This is the surface that operators of a clean-room console type on and lean on. It carries a keyboard and a mouse, is wiped with alcohol and water, and is seen from close by, so finish counts.

Datum: middle of the width, at the front of the cabinet's posts, on the desk's surface.
- A tray of 600 × 500 mm closes the desk from below; its rim is 15 mm under the surface. The outlines must match, and the two must not touch.
- Three stainless ribs run across underneath, 60, 250 and 440 mm ahead of the datum. Each is 80 mm wide over its feet, and the desk's screws enter it from below.
- Two solid stainless corner pieces of 10 mm radius fill the front corners; their upper edge is rounded 3 mm.
- The cabinet's front covers the rear 25 mm, 3 mm above the surface.

Load: 200 N anywhere on the front edge. We build 60 a year.

Wiping and leaning decide this part. It is one sheet of 1.5 mm 304 without a single hole, because the ribs take the screws from below. It is laser cut, its edges are brushed, and it is folded, then polished once corners and ribs are welded on.

- **Edges.** Left, right and front are turned down 14.5 mm, which leaves a 0.5 mm seam over the tray. The rear edge stays flat, as the cabinet's front hides it.
- **Corners.** Straight folds cannot make a round corner, so 10 × 10 mm is cut out at each front corner for the solid piece. The folds have a 3 mm outside radius, which runs on into the pieces' rounded edge.
- **Load.** The front edge stands 20 mm ahead of the nearest rib's foot. Under a palm 80 mm wide the sheet alone would see 200 × 20 / 30 mm³ = 133 MPa, below the yield of 304, and the front flange helps. Between the ribs only 110 mm is unsupported.

The part in OpenSCAD (millimetres):

```openscad
// Desk top. The origin is the middle of its surface, 250 mm ahead of the datum at the posts; the front faces -y.

$fn = 96;

WIDTH = 600;
HALF = WIDTH / 2;
SKIN = 1.5;  // covers
DESK_LOW = 900;
DESK_BAND = 35;
DESK_SEAM = 0.5;
DESK_TOP = 950;
DESK_DEEP = 500;
DESK_EDGE = DESK_TOP - DESK_LOW - DESK_BAND - DESK_SEAM;
DESK_R = 10;  // the round corners are welded in and dressed flush

lap = 1;  // the folded edges run this far into the sheet


// Rectangle to the lower left of the origin, its upper right corner rounded.
module round_corner(length, high, r) {
    hull() {
        translate([-r, -r]) circle(r);
        translate([-length, -high]) square([length - r, high]);
        translate([-length, -high]) square([length, high - r]);
    }
}


// Section of a folded edge, its outside corner at the origin; the inside radius is t.
module fold(length, high, t) {
    difference() {
        round_corner(length, high, 2 * t);
        translate([-t, -t]) round_corner(length, high, t);
    }
}


module edge(span) {
    linear_extrude(span, center = true) fold(DESK_R + lap, DESK_EDGE, SKIN);
}


module top() {
    // sheet between the folded edges
    translate([DESK_R - HALF, DESK_R - DESK_DEEP / 2, -SKIN])
        cube([WIDTH - 2 * DESK_R, DESK_DEEP - DESK_R, SKIN]);

    // left and right edges, open at the back and notched at the front corners
    for (s = [0, 1])
        mirror([s, 0, 0])
            translate([HALF, DESK_R / 2, 0])
                rotate([90, 0, 0]) edge(DESK_DEEP - DESK_R);

    // front edge, between the corner notches
    translate([0, -DESK_DEEP / 2, 0])
        rotate([90, 0, -90]) edge(WIDTH - 2 * DESK_R);
}


top();
```
